Two motors stand on the turning part of a robot and need protection from knocks and spatter. This part wraps round them from back to front; a flat side sheet, welded to it later, closes the outer side at y = 290 mm. Coordinates are from the turning axis at the foot of the base casting: x to the rear, y to the side, z up.

- Upright motor: 174 mm square about x = 0, y = 150, reaching up to z = 616.
- Level motor: 174 mm square about x = −320, z = 450, from y = 30 to 283.
- Rear lug: face at x = 125, two M6 threads at y = 165 and 215, z = 325.
- Front lug: face at x = −435, two M6 threads at y = 60, z = 425 and 475.
- Deck under the upright motor: round, 172 mm in radius about the turning axis, top at z = 335, with screw heads up to z = 345. The back's lower edge must pass over them.
- Each motor is rated at 5 kW, and its heat must get out.
- It comes off for service.
- 1,500 a year.

The two motors differ in height, so the cover follows them in a step. Its inside is at z = 625 over the upright motor, 9 mm clear, and at 556 over the level one, 19 mm clear. A slope joins the two levels, and a bevel leads down to the front.

All its bends are parallel, so it is a single band of 2 mm DC01, 245 mm wide, with five bends. It is laser-cut and folded. The side sheet is separate because it crosses every bend line; its flat edge follows the band and is welded along the corner.

The back has a window of 223 × 106 mm near the top, where warm air collects. The band's two ends lie flat on the lugs, and four M6 screws hold it from outside. Their holes are 7.5 mm, because five bends add up their errors.

The edges are brushed by hand, and painting waits until the side sheet is welded on.

CAD program (FreeCAD, mm):

```python
"""Turret cover."""

import math
import FreeCAD as App
import Part
from FreeCAD import Vector

PX = Vector(1, 0, 0)
NX = Vector(-1, 0, 0)

COVER_FRONT, COVER_BACK, COVER_Y, COVER_LOW, COVER_HIGH, COVER_STEP = -435, 125, (45, 292), 345, 625, 556
SHEET = 2
LOOSE = 6 + 1.5  # hole for an M6 screw


def outline(*corners):
    """A face from pairs of a corner and the radius that rounds it."""
    turns = []
    for i, (p, radius) in enumerate(corners):
        if not radius:
            turns.append([p])
            continue
        a = (corners[i - 1][0] - p).normalize()
        b = (corners[(i + 1) % len(corners)][0] - p).normalize()
        half = a.getAngle(b) / 2
        back = radius / math.tan(half)
        middle = p + (a + b).normalize() * (radius / math.sin(half) - radius)
        turns.append([p + a * back, middle, p + b * back])
    edges = []
    for turn, following in zip(turns, turns[1:] + turns[:1]):
        if len(turn) == 3:
            edges.append(Part.Arc(*turn).toShape())
        edges.append(Part.LineSegment(turn[-1], following[0]).toShape())
    return Part.Face(Part.Wire(edges))


def panel(level, *corners):
    """A flat panel across x; a third figure rounds its corner."""
    face = outline(*[(Vector(level, c[0], c[1]), c[2] if len(c) > 2 else 0) for c in corners])
    return face.extrude(PX * SHEET)


def strip(start, end, *line):
    """Folded sheet on the outside of a section line, between two levels, with bends of one thickness inside."""
    points = [Vector(x, start, z) for x, z in line]
    normals = [Vector(b.z - a.z, 0, a.x - b.x).normalize() for a, b in zip(points, points[1:])]
    skin, outside = [], []
    for p, m, n in zip(points, normals[:1] + normals, normals + normals[-1:]):
        turn = m.cross(n).y
        if abs(turn) < 1e-9:
            radii = (0, 0)
        elif turn < 0:
            radii = (SHEET, 2 * SHEET)
        else:
            radii = (2 * SHEET, SHEET)
        skin.append((p, radii[0]))
        outside.append((p + (m + n) * (SHEET / (1 + m.dot(n))), radii[1]))
    return outline(*skin, *outside[::-1]).extrude(Vector(0, end - start, 0))


COVER_LINE = [(COVER_BACK, COVER_HIGH), (-150, COVER_HIGH), (-200, COVER_STEP), (COVER_FRONT + 25, COVER_STEP), (COVER_FRONT, COVER_STEP - 25), (COVER_FRONT, COVER_LOW)]
COVER_END = COVER_Y[1] - SHEET
COVER_JOIN = COVER_HIGH - 10  # the back panel meets the folded strip here, below the bend
COVER_HOLES = [(PX, [Vector(COVER_BACK + SHEET, y, 325) for y in (165, 215)]),
               (NX, [Vector(COVER_FRONT - SHEET, 60, z) for z in (425, 475)])]

back = panel(COVER_BACK, (COVER_Y[0], COVER_JOIN), (COVER_END, COVER_JOIN), (COVER_END, 313), (150, 313, 5), (135, 352, 5), (COVER_Y[0], 352, 5))
band = strip(COVER_Y[0], COVER_END, (COVER_BACK, COVER_JOIN), *COVER_LINE)
piece = band.fuse(back).removeSplitter()

for out, points in COVER_HOLES:
    for p in points:
        piece = piece.cut(Part.makeCylinder(LOOSE / 2, SHEET + 2, p + out, out * -1))

window = panel(COVER_BACK, (COVER_Y[0] + 12, 505, 5), (COVER_END - 10, 505, 5), (COVER_END - 10, COVER_HIGH - 14, 5), (COVER_Y[0] + 12, COVER_HIGH - 14, 5))  # lets the motors' heat out
piece = piece.cut(window)

result = piece.removeSplitter()
Part.show(result)
```
